- The one-way catch in a toy's clockwork. It passes the spring's torque from the arbor to the main wheel, and lets the arbor turn the other way for winding.
- Arbor: 2.2 mm square with 0.4 mm corners. The catch turns with it.
- Main wheel: 0.8 mm steel, loose on the arbor. It has six windows on a radius of 7 mm, each 3.4 mm radially by 3.2 mm along the circle.
- Another gear runs behind the wheel, so nothing may stand out of its far face.
- On the near side a disc of 9 mm radius faces the wheel at 1.2 mm. A 6 mm boss on the disc backs the catch's centre.
- Load: 36 N mm with the spring tight.
- Dry indoor use, with a little oil.
- Quantity: 30,000 a year.

Only 1.2 mm is free beside the wheel, so a pivoted pawl with its own spring has no room. One flat piece does both jobs. It is stamped from 0.25 mm spring steel, with a square hole 0.04 mm over the arbor.

Two curved arms, 2.6 mm wide, end on the windows' radius half a turn apart. With six windows both tips engage together, and each takes 36 / (2 × 7) = 2.6 N. That bends the arm's root in its own plane by 2.6 × 5.3 = 14 N mm, about 50 MPa.

The tips are folded 20° toward the wheel and drop about 0.6 mm into it. They butt on the window's edge and stay inside the 0.8 mm thickness. For winding they ride out by the same 0.6 mm, and 0.95 mm is free behind them.

The wheel has 0.1 mm of end play, and flat arms wouldn't follow it: the tips could lose that much of their 0.6 mm. So the arms are set 4° toward the wheel, along a line 3.5 mm from the axis, just clear of the hub. At the tips, 3.4 mm further out, that is 3.4 × sin 4° = 0.24 mm. It takes up the play, and the last 0.14 mm presses the arms on the wheel. The program draws them free. In place the wheel's face holds them back, so the tips still stay inside its thickness.

The part in FreeCAD (millimetres):

```python
"""Click. Its tips drop 0.6 into the main wheel's windows, and ride out of them when the key is wound."""

import math
import FreeCAD as App
import Part
from FreeCAD import Vector

SQUARE = 2.2
SQUARE_R = 0.4
CLICK_T = 0.25
CLICK_R = 7
CLICK_W = 2.6
CLICK_TIP = 1.7
CLICK_DIP = 20
CLICK_BEND = 1
CLICK_SET = 4  # the arms are set so many degrees toward the wheel, and press on it; they are drawn free
CLICK_SET_X = 3.5  # where they are set: beside the hub, which stays flat
CLICK_WINDOW = (3.4, 3.2)
SPACER_D = 6

Z = Vector(0, 0, 1)


def bent(angle, length, width):
    """A strip of the sheet that leaves the origin along x, bends up and goes on straight."""
    centre = Vector(0, -width / 2, CLICK_BEND + CLICK_T)

    def at(radius, degrees):
        a = math.radians(degrees)
        return centre + Vector(radius * math.sin(a), 0, -radius * math.cos(a))

    inner, outer = CLICK_BEND, CLICK_BEND + CLICK_T
    a = math.radians(angle)
    along = Vector(length * math.cos(a), 0, length * math.sin(a))
    section = Part.Wire([
        Part.Arc(at(outer, 0), at(outer, angle / 2), at(outer, angle)).toShape(),
        Part.LineSegment(at(outer, angle), at(outer, angle) + along).toShape(),
        Part.LineSegment(at(outer, angle) + along, at(inner, angle) + along).toShape(),
        Part.LineSegment(at(inner, angle) + along, at(inner, angle)).toShape(),
        Part.Arc(at(inner, angle), at(inner, angle / 2), at(inner, 0)).toShape(),
        Part.LineSegment(at(inner, 0), at(outer, 0)).toShape(),
    ])
    return Part.Face(section).extrude(Vector(0, width, 0))


def square(play=0, turn=45):
    side = SQUARE + play
    bar = Part.makeBox(side, side, 4, Vector(-side / 2, -side / 2, -2))
    corners = [e for e in bar.Edges if e.BoundBox.ZLength > 3]
    return bar.makeFillet(SQUARE_R + play / 2, corners).rotated(Vector(), Z, turn)


CLICK_ROOT = (CLICK_BEND + CLICK_T) * math.sin(math.radians(CLICK_DIP)) + CLICK_TIP * math.cos(math.radians(CLICK_DIP)) + 0.02 - CLICK_WINDOW[1] / 2
CLICK_SPOKE = CLICK_W + 0.6


def click_outline():
    """A hub on the arbor's square, and two springy arms."""
    base = Vector(0, 0, -2)
    arm = Part.makeCylinder(CLICK_R + CLICK_W / 2, 4, base)
    arm = arm.cut(Part.makeCylinder(CLICK_R - CLICK_W / 2, 4, base))
    arm = arm.fuse(Part.makeBox(CLICK_SPOKE, 2 * CLICK_R, 4, Vector(-CLICK_SPOKE / 2, -CLICK_R, -2)))
    arm = arm.common(Part.makeBox(2 * CLICK_R, 2 * CLICK_R, 4, Vector(-CLICK_SPOKE / 2, CLICK_W / 2, -2)))
    arm = arm.removeSplitter()
    corner = [
        e for e in arm.Edges
        if abs(e.CenterOfMass.x - CLICK_SPOKE / 2) < 0.01 and e.CenterOfMass.y > CLICK_W and abs(e.CenterOfMass.z) < 0.01
    ]
    arm = arm.makeFillet(1, corner)
    arm = arm.fuse(Part.makeBox(CLICK_W, CLICK_W / 2 - CLICK_ROOT + 0.2, 4, Vector(CLICK_R - 0.1 - CLICK_W / 2, CLICK_ROOT, -2)))
    hub = Part.makeCylinder(SPACER_D / 2 + 0.2, 4, base)
    outline = hub.multiFuse([arm, arm.rotated(Vector(), Z, 180)])
    return outline.cut(square(0.04)).removeSplitter()


# seen along y: flat at the hub, and rising to both sides
flat = CLICK_SET_X - (CLICK_BEND + CLICK_T / 2) * math.tan(math.radians(CLICK_SET / 2))
side = bent(CLICK_SET, 10 - CLICK_SET_X, 20).translated(Vector(flat, 0, 0))
sheet = Part.makeBox(2 * flat, 20, CLICK_T, Vector(-flat, -10, 0))
sheet = sheet.multiFuse([side, side.rotated(Vector(), Z, 180)]).removeSplitter()

tip = bent(CLICK_DIP, CLICK_TIP, CLICK_W).rotated(Vector(), Z, -90)
tip = tip.translated(Vector(CLICK_R - 0.1, CLICK_ROOT, 0))
tip = tip.rotated(Vector(CLICK_SET_X, 0, CLICK_T / 2), Vector(0, 1, 0), -CLICK_SET)

click = sheet.common(click_outline())
click = click.multiFuse([tip.rotated(Vector(), Z, turn) for turn in (0, 180)]).removeSplitter()

result = click
Part.show(result)
```
